The protective earth of a servo motor passes through this contact, from the cable's plug to a receptacle inside the frame. It is held in a moulded plastic socket, whose body round it extends from 1.0 to 3.3 mm above the frame's face.

From that face and the socket's centreline: the plug has two spring clips for flat blades 0.6 mm thick and 4 mm wide, at 3.3 mm either side. The three power contacts beside it end at 6.8 mm, and earth must connect clearly before them and part after them. The socket's rim is at 8 mm and nothing may pass it. Inward, the receptacle takes a tab 1.5 x 0.6 mm, centred 4.55 mm to one side. Its face is 0.4 mm below the frame's face and its slot 4.8 mm deep. Plugging must not loosen the contact. One per motor, 20,000 a year.

All the mating faces are 0.6 mm thick and can lie in one plane, so the contact is a flat blank with no bends, stamped from C260 brass strip. It is tumbled to take off the burr and gold plated for a steady contact resistance.

The two blades end at 7.8 mm. That is 1 mm beyond the power contacts, so earth connects first, and still 0.2 mm inside the rim. A bar from 1.4 to 2.5 mm joins them. It lies wholly inside the plastic, which grips it above and below, so plugging forces cannot pull the contact through. Across the 2.6 mm between the blades the bar adds about 0.24 milliohm.

The tab runs down flush with the outer edge of one blade, which puts it at 4.55 mm. It ends 4.2 mm below the frame's face, 3.8 mm deep in the receptacle and 1 mm short of the slot's end. Its tip and the blades' tips have 0.6 mm corner radii to find their clips.

The part in FreeCAD (millimetres):

```python
"""Earth contact, drawn flat: X runs from the socket's centreline, Y outward from the frame's face."""

import FreeCAD as App
import Part
from FreeCAD import Vector

CONTACT_T = 0.6
BLADE_W = 4
BLADE_X = 3.3
EARTH_TOP = 7.8
BAR_Z, BAR_H, TAB_W, TAIL_L = 1.4, 1.1, 1.5, 4.2  # the tail is a tab 1.5 x 0.6


def outline(corners):
    """A face through square corners (x, y, radius)."""
    points = [Vector(x, y, 0) for x, y, radius in corners]
    arcs = []
    for i, (x, y, radius) in enumerate(corners):
        p = points[i]
        back = (points[i - 1] - p).normalize()
        ahead = (points[(i + 1) % len(points)] - p).normalize()
        middle = p + (back + ahead) * (radius * (1 - 0.5 ** 0.5))
        arcs.append((p + back * radius, middle, p + ahead * radius))
    edges = []
    for arc, following in zip(arcs, arcs[1:] + arcs[:1]):
        edges.append(Part.Arc(*arc).toShape())
        edges.append(Part.LineSegment(arc[2], following[0]).toShape())
    return Part.Face(Part.Wire(edges))


top = EARTH_TOP

outer, inner, r = BLADE_X + BLADE_W / 2, BLADE_X - BLADE_W / 2, CONTACT_T / 2
blade = [(outer, top, 2 * r), (inner, top, 2 * r), (inner, BAR_Z + BAR_H, r)]
contact = outline([(-outer, BAR_Z, r), (outer - TAB_W, BAR_Z, r), (outer - TAB_W, -TAIL_L, 2 * r), (outer, -TAIL_L, 2 * r),
                   *blade, *[(-x, *rest) for x, *rest in blade[::-1]]]).extrude(Vector(0, 0, CONTACT_T))

result = contact
Part.show(result)
```
